- Supports the outer end of the pin on which a robot's front suspension fork swings, and passes its load to a thin outer side plate.
- Datum: inner face of that side plate; distances run inward.
- Side plate: flat aluminium, 4.76 mm thick. It goes on last, together with this part.
- Pin: 19.95 mm diameter, ends 17.5 mm from the datum. This part slides over it.
- Fork: its bronze bush ends in a 32 mm flange 36.65 mm from the datum. This part keeps the fork on the pin, with 0.2 mm of end play.
- Load: up to 3.2 kN across the pin's end.
- Road dirt and water outside.
- 200 a year.

The end play fixes the length: 36.65 − 0.2 = 36.45 mm. The inner face then serves as the fork's thrust face, and at 38 mm diameter it covers the bush's 32 mm flange.

A plain turned piece of 6061-T6 is enough. The pin sits 19 mm deep in a reamed 20 mm bore, so the pressure is 3,200 / (20 × 19) = 8.4 MPa. The bore is blind, drilled slightly deeper than it is reamed, and the side plate needs no large hole there.

Four M5 threads on a 26 mm circle, 10 mm deep, hold the side plate. The load acts about 27 mm from the plate and tries to tip the boss with 86 N m. Taken about the boss's edge, the farthest screw sees some 1.5 kN, which an M5 carries.

The part in FreeCAD (millimetres):

```python
"""Fork boss. z = 0 is its thrust face, toward the fork; z runs outward to the side plate's inner face, the datum, at z = 36.45."""

import math

import FreeCAD as App
import Part
from FreeCAD import Vector

PITCH = {3: 0.5, 4: 0.7, 5: 0.8, 6: 1, 8: 1.25, 10: 1.5}  # ISO metric coarse
TAP_DRILL = {3: 2.5, 4: 3.3, 5: 4.2, 6: 5, 8: 6.8, 10: 8.5}
EDGE = 0.5  # lead-in on turned corners
FLOAT = 0.2  # end play
BUSH_BORE, BUSH_FLANGE = 20, 3  # sintered bronze, ISO 2795
TRACK_Y = 290
SIDE_Y = 367
FORK_BOSS_D = 38
FORK_BOSS_CIRCLE = 26
FORK_BOSS_BORE = 20
PLATE_T = 6.35
PLATE_GAP = 62
Z = Vector(0, 0, 1)


def polar(radius, degrees):
    angle = math.radians(degrees)
    return radius * math.cos(angle), radius * math.sin(angle)


def ring(diameter, count, first=0):
    return [polar(diameter / 2, first + 360 * k / count) for k in range(count)]


def plain(d, at, along, depth, blind=False):
    tool = [Part.makeCylinder(d / 2, depth, at, along)]
    if blind:
        tool.append(Part.makeCone(d / 2, 0, 0.3 * d, at + along * depth, along))
    return tool


def tapped(size, at, along, depth):
    return plain(TAP_DRILL[size], at, along, depth + 3 * PITCH[size], blind=True) + plain(size, at, along, depth)


def reamed_blind(d, at, along, depth):
    """The drill goes a little deeper than the reamer."""
    return plain(d - (0.2 if d <= 13 else 0.5), at, along, depth + 1, blind=True) + plain(d, at, along, depth)


PLATES_W = PLATE_GAP + 2 * PLATE_T
PLATES_HALF = PLATES_W / 2 + BUSH_FLANGE + FLOAT  # from the track's middle, over the bushes
FORK_BOSS_SCREWS = ring(FORK_BOSS_CIRCLE, 4)
FORK_BOSS_L = SIDE_Y - TRACK_Y - PLATES_HALF

r = FORK_BOSS_D / 2
contour = Part.makePolygon([
    Vector(0, 0, 0),
    Vector(r - EDGE, 0, 0),
    Vector(r, 0, EDGE),
    Vector(r, 0, FORK_BOSS_L - EDGE),
    Vector(r - EDGE, 0, FORK_BOSS_L),
    Vector(0, 0, FORK_BOSS_L),
    Vector(0, 0, 0),
])
piece = Part.Face(contour).revolve(Vector(0, 0, 0), Z, 360)

holes = reamed_blind(BUSH_BORE, Vector(0, 0, 0), Z, FORK_BOSS_BORE)
for x, y in FORK_BOSS_SCREWS:
    holes += tapped(5, Vector(x, y, FORK_BOSS_L), Vector(0, 0, -1), 10)
for hole in holes:
    piece = piece.cut(hole)

result = piece.removeSplitter()
Part.show(result)
```
